Design the bolt on which a drone's arm folds. The arm is swung by hand a few times a day and locked in flight.

The bolt passes through a cast fork. Its two ears have reamed 10 mm holes, an inner gap of 47 mm, and outer faces 59 mm apart, spot-faced 18 mm across. Between them sits the arm's root with two flanged plastic bushes, bored 10.04 mm and 46.8 mm over their flanges. An M8 washer, 1.6 mm thick, and a locknut 9.2 mm high go on the far end. However hard the nut is tightened, the ears must not pinch the bushes.

At full thrust the arm loads one bush with 3.6 kN sideways, centred 18.4 mm from mid-length. Fertiliser and wash water reach the joint. Yearly need: 120,000.

Pinching is the main risk, so this is a shoulder bolt. The shoulder is 58.95 mm long, 0.05 mm less than the fork. The nut draws the ears in by that much, and then its washer seats on the shoulder's end. The bushes keep 0.15 mm of their 0.2 mm play.

The shoulder is 9.94 mm across, free in the reamed ears and the bushes. In shear it sees 3,600 / 78 mm2 = 46 MPa. Bending governs: the ear's middle is 8.1 mm from the bush's, so 3,600 x 8.1 / 96 mm3 gives about 300 MPa at most. The 304 wire must therefore be drawn to class 70, with 450 MPa proof.

At 120,000 a year the bolt is cold headed and its M8 thread rolled. The thread is 14.5 mm long, which leaves 3.7 mm past the nut. The head is 17 mm across, to fit the 18 mm spot face, 5 mm high, with a 6 mm hexagon socket.

The model, in FreeCAD:

```python
"""Pivot bolt."""

from math import cos, pi, sin

import FreeCAD as App
import Part
from FreeCAD import Vector

PIVOT_D = 10
FORK_SEAT = 29.5  # spot faces under the bolt's head and nut


def revolved(profile):
    """A profile of (radius, z), revolved about Z."""
    points = [Vector(r, 0, z) for r, z in profile]
    face = Part.Face(Part.makePolygon(points + points[:1]))
    return face.revolve(Vector(0, 0, 0), Vector(0, 0, 1), 360)


def hex_socket(across, z0, z1):
    radius = across / 2 / cos(pi / 6)
    points = [Vector(radius * cos(k * pi / 3), radius * sin(k * pi / 3), z0) for k in range(6)]
    return Part.Face(Part.makePolygon(points + points[:1])).extrude(Vector(0, 0, z1 - z0))


PIVOT_BOLT = (17, 5, PIVOT_D - 0.06, 2 * FORK_SEAT - 0.05, 8, 14.5, 6)  # the nut's washer seats on the shoulder, so the ears can't pinch the bushes


def bolt_profile(head, height, shoulder, length, thread, reach):
    return [(0, height), (head / 2 - 1.5, height), (head / 2, height - 1.5), (head / 2, 0), (shoulder / 2, 0), (shoulder / 2, 0.3 - length), (shoulder / 2 - 0.2, -length),
            (thread / 2, -length), (thread / 2, 0.6 - length - reach), (thread / 2 - 0.6, -length - reach), (0, -length - reach)]


sizes = PIVOT_BOLT

bolt = revolved(bolt_profile(*sizes[:6]))
bolt = bolt.cut(hex_socket(sizes[6], sizes[1], 1.2))

result = bolt
Part.show(result)
```
